The brush arms of a washing robot swing on steel pins, and each pin turns in a hole in an aluminium plate. Design the bearing between them.

- Plate: 7.94 mm thick, with a 20 mm bore.
- Pin: stainless, 15.95 mm across. At its root is a flange 40 mm across, which faces the plate at a distance of 2.2 mm. The bearing must also keep that flange off the plate.
- On the plate's other side a cap turns with the pin, so nothing may stand out there.
- Motion: slow swings through 34 degrees.
- Load: 1.2 kN across the pin, standing, when a brush props the robot.
- Water and dust all day, and nobody will grease it.
- The pin is drawn out by hand when the arm is taken off.
- 400 a year.

Slow swings without grease in water suit acetal, which neither rusts nor swells much. At 1.2 kN it bears 1,200 / (16 × 7.5) = 10 MPa, acceptable for a standing load.

It is a flanged bush, turned from bar. The flange is 30 mm across and 2 mm thick. It fills the space between plate and pin flange but for 0.2 mm, so the arm is guided sideways without binding. The body reaches 7.5 mm into the 7.94 mm plate and stays below its far face, clear of the cap.

The outside is 20.09 mm for a press fit in the 20 mm bore. Pressing closes the inside by about 0.1 mm, so it is bored to 16.2 mm. That leaves some 0.15 mm of play on the pin's diameter, enough to draw it by hand. Chamfers of 0.5 mm lead the bush into the plate and the pin into the bush.

CAD program (build123d, mm):

```python
"""Pivot bush."""

from build123d import *

LEAD_IN = 0.5
EAR_BORE = 20
TRUNNION_D = 16
BUSH_FLANGE = (30, 2)


def half_section(points):
    """Half of a turned piece, from (diameter, z) points."""
    return Face(Wire.make_polygon([(d / 2, 0, z) for d, z in points]))


def rod_profile(d, length):
    return [(d - 2 * LEAD_IN, 0), (d, LEAD_IN), (d, length - LEAD_IN), (d - 2 * LEAD_IN, length)]


BUSH_D, BUSH_BORE, BUSH_L = EAR_BORE + 0.09, TRUNNION_D + 0.2, 9.5  # pressing closes the bore by 0.1
BUSH_PROFILE = [(BUSH_FLANGE[0], 0), BUSH_FLANGE, (BUSH_D, BUSH_FLANGE[1]), *rod_profile(BUSH_D, BUSH_L)[2:]]

with BuildPart() as bush:
    revolve(half_section([(BUSH_BORE, LEAD_IN), (BUSH_BORE + 2 * LEAD_IN, 0), *BUSH_PROFILE, (BUSH_BORE, BUSH_L)]))

result = bush.part
```
